We need the plate that carries the pusher motor on a foam survey aeroplane. It is trapped upright in a slot between the two halves of the foam body.

Take the motor's axis as datum.
- The motor's cross mount has four M3 holes on a 31 mm square. Its screws go into blind nuts with 4 mm barrels and 9 mm flanges on the plate's front face.
- In front of the plate the foam is open over a 41 mm square, for the nuts.
- Three 3 mm motor leads come through side by side, 15 mm below the axis. Their plugs are 5 mm across.
- The body leaves room for 66 mm of width and 46 mm of height, less at the upper corners.

The propeller pushes the plate forward with 22 N and twists it with 0.43 N m. We build 5,000 a year.

The plate has to spread a small load into soft foam and give four screws a firm seat. Birch plywood, 4 mm thick and laser cut, does both and glues well into its slot.

The outline is 56 × 44 mm with 12 mm corners. Outside the 41 mm opening about 680 mm² still bears on foam, so 22 N presses with only 0.03 MPa. The twist puts 0.43 / (4 × 0.022) = 5 N on each screw.

The four holes are 4 mm, to suit the nuts' barrels. Each keeps about 4.5 mm of wood to the edge, and the 9 mm flanges stay wholly on the plate.

A 16 × 6 mm slot centred 15 mm below the axis passes the leads side by side, and lets their 5 mm plugs through one at a time. There is also a 10 mm hole in the centre.

CAD program (CadQuery, mm):

```python
"""Motor plate. The motor's axis is z, pointing aft from the plate's front face; y points down."""

import cadquery as cq

MOTOR_PLATE, PLATE_CORNER, MOTOR_HOLES = (56, 44, 4), 12, 31  # the cross mount of a 35 mm outrunner: M3 on a 44 circle
T_NUT = (9, 0.8, 4, 3)  # flange diameter and thickness, barrel diameter and length
MOTOR_LEAD_Z = -15

wide, high, thick = MOTOR_PLATE
result = (
    cq.Workplane("XY")
    .box(wide, high, thick, centered=(True, True, False))
    .edges("|Z")
    .fillet(PLATE_CORNER)
    .faces(">Z")
    .workplane(origin=(0, 0, 0))
    .hole(10)
    .rarray(MOTOR_HOLES, MOTOR_HOLES, 2, 2)
    .hole(T_NUT[2])
    .pushPoints([(0, -MOTOR_LEAD_Z)])
    .slot2D(16, 6)
    .cutThruAll()
)
```
